- Joins two worm reducers in line: the first one's hollow output shaft drives the second one's hollow worm.
- First shaft: 14 mm bore, 63 long, open at both ends, for a 5 × 5 × 25 key at mid-length.
- Second: 11 mm bore, 24 deep, for a 4 × 4 × 16 key.
- The two shafts face each other on one axis, 3.5 mm apart once the reducers are bolted together. Nothing else can hold this part endwise.
- Torque: at most 15 N m, both directions, up to 150 rpm.
- It runs inside the closed joint, out of reach after assembly.
- One per machine, 100 machines a year.

With both bores closed in, the shaft has to locate itself. A collar, 18 across and 3 thick, sits in the 3.5 mm gap between the hollow shafts. It can float 0.5 mm and go no further, so no circlip or screw is needed.

One end is 14 mm and 60 long, just inside the far end of its bore. The other is 11 mm and 23 long, 1 mm short of the bore's full depth counted from the collar. Both are 0.02 mm under size in diameter, for a sliding fit.

The 11 mm stub is the weakest section. With its keyway taken off, 15 N m gives about 66 MPa, which C45 carries without hardening.

It is turned from both ends in collets. Both keyways are then milled in one set-up, so they face the same way. An oil film protects it.

The model, in build123d:

```python
"""Coupling shaft."""

import math
from build123d import *

SMALL_SHAFT = 31.5
COUPLING_D, COUPLING_L, COLLAR_D, COLLAR_T, STUB_D, STUB_L = 14, 60, 18, 3, 11, 23
COUPLING_KEY, STUB_KEY = (5, 25, 3), (4, 16, 2.5)


def turned(*profile):
    with BuildPart() as part:
        with BuildSketch(Plane.XZ):
            Polygon(*profile, align=None)
        revolve(axis=Axis.Z)
    return part.part


def keyway(key, shaft_d, z):
    """The room of a DIN 6885 A key on the +x side of a shaft."""
    width, length, depth = key
    with BuildPart() as room:
        with BuildSketch(Plane((shaft_d / 2 - depth, 0, z), x_dir=(0, 0, 1), z_dir=(1, 0, 0))):
            SlotOverall(length, width)
        extrude(amount=2 * depth)
    return room.part


SLIP = 0.01  # off a shaft's radius, for a sliding fit
COUPLING_LONG = [(COUPLING_D / 2 - 0.8, -COUPLING_L), (COUPLING_D / 2 - SLIP, 0.8 - COUPLING_L), (COUPLING_D / 2 - SLIP, 0), (COLLAR_D / 2, 0)]
COUPLING_STUB = [(STUB_D / 2 - 0.8, COLLAR_T + STUB_L), (STUB_D / 2 - SLIP, COLLAR_T + STUB_L - 0.8), (STUB_D / 2 - SLIP, COLLAR_T), (COLLAR_D / 2, COLLAR_T)]
CENTRE_HOLE = 2.5  # deep, 60 degrees
COUPLING_KEY_Z, STUB_KEY_Z = -SMALL_SHAFT, COLLAR_T + STUB_L / 2

with BuildPart() as shaft:
    add(turned((0, CENTRE_HOLE - COUPLING_L), (CENTRE_HOLE * math.tan(math.radians(30)), -COUPLING_L), *COUPLING_LONG, *reversed(COUPLING_STUB), (0, COLLAR_T + STUB_L)))
    add(keyway(COUPLING_KEY, COUPLING_D, COUPLING_KEY_Z), mode=Mode.SUBTRACT)
    add(keyway(STUB_KEY, STUB_D, STUB_KEY_Z), mode=Mode.SUBTRACT)

result = shaft.part
```
